The lights of four switch ports sit on the board behind the port cage, but must be seen at the front panel. This part carries the light over the cage. 12,000 a year.

Datum: board top z = 0, front face of the panel y = 0, middle of the cage x = 0.
- Sixteen panel holes, 1.8 mm across in 1 mm sheet, at z 14. Four belong to each port, at ±2 and ±6 mm from the port middles at x ±9.5 and ±28.5.
- One LED under each line, at y 66; keep clear below z 1.3.
- The cage reaches up to z 9.9 and back to y 57.
- The board is 2.4 mm thick and may be drilled behind the cage, except around x 19 and −37 at y 62.
- The part goes on before the board slides forward into the panel, so its sixteen ends must find their holes unaided.
- Air at up to 60 °C flows past.

Sixteen separate pipes would mean sixteen fittings, so one moulding carries all the rods on a bar. Clear polycarbonate suits it: it stands the warm air and can be heat staked.

Each rod is 1.5 mm thick and runs back at z 14. Over its LED a 45° face turns the light, and a leg reaches down to z 1.3. The leg widens upward, from 1.4 to 1.8 mm, as draft for the mould.

The front millimetre of each rod tapers to 0.7 mm. In a 1.8 mm hole that tip may be 0.55 mm off on any side and still enter.

The bar, 3 x 1.8 mm, lies just behind the cage at y 59, 0.5 mm clear of it. Two pegs under it, at x −19 and 37, pass through the board and are staked to 2.6 mm heads. They keep clear of the barred places at y 62.

The part in CadQuery (millimetres):

```python
"""Upper light pipe."""

import cadquery as cq

T = 1
BOARD_Z, BOARD_T = 15.4, 2.4
BOARD_TOP = BOARD_Z + BOARD_T
PORT_PITCH = 19
PORT_XS = [PORT_PITCH * (i - 1.5) for i in range(4)]
PIPE_D = 1.5
PIPE_TIP = 0.7  # a taper leads each rod into its hole
LAMP_XS = [x + dx for x in PORT_XS for dx in (-6, -2, 2, 6)]
UPPER_LAMP_Z = 31.8
LED_Y, LED_ROOM = 66, 1.3
PEG_D = 1.5
PEG_HEAD_D = 2.6
PEG_HEAD_H = 0.5  # drawn as staked; as moulded, a peg stays 1.5 mm thick and ends 1.5 mm below the board
UPPER_PEGS = [(x, 59) for x in (-19, 37)]  # clear of the places barred at y 62

xs = LAMP_XS
height = UPPER_LAMP_Z - BOARD_TOP
reach = LED_Y
pegs = UPPER_PEGS
board_t = BOARD_T

r, bar_y = PIPE_D / 2, pegs[0][1]
rod = (
    cq.Workplane("XY", origin=(0, 0, height))
    .polyline([(0, 0), (PIPE_TIP / 2, 0), (r, T), (r, reach + PIPE_D), (0, reach + PIPE_D)])
    .close()
    .revolve(360, (0, 0), (0, 1))
)
riser = (
    cq.Workplane("XZ", origin=(0, reach, 0))
    .polyline([(0, LED_ROOM), (r - 0.05, LED_ROOM), (r + 0.15, height), (0, height)])
    .close()
    .revolve(360, (0, 0), (0, 1))
)
corner = (
    cq.Workplane("YZ", origin=(0, reach, height))
    .polyline([(-3, 3), (3, 3), (3, -3)])
    .close()
    .extrude(PIPE_D, both=True)
)
rod = rod.union(riser).cut(corner)

peg = (
    cq.Workplane("XZ")
    .polyline([
        (0, -board_t - PEG_HEAD_H),
        (PEG_HEAD_D / 2, -board_t - PEG_HEAD_H),
        (PEG_HEAD_D / 2, -board_t),
        (PEG_D / 2, -board_t),
        (PEG_D / 2, 0),
        (1.2, 0),
        (1.4, height),
        (0, height),
    ])
    .close()
    .revolve(360, (0, 0), (0, 1))
)

ends = [*xs, *(x for x, _ in pegs)]
pipe = cq.Workplane("XY", origin=((min(ends) + max(ends)) / 2, bar_y, height)).box(
    max(ends) - min(ends) + 3, 3, 1.8
)
for x in xs:
    pipe = pipe.union(rod.translate((x, 0, 0)))
for x, y in pegs:
    pipe = pipe.union(peg.translate((x, y, 0)))

result = pipe
```
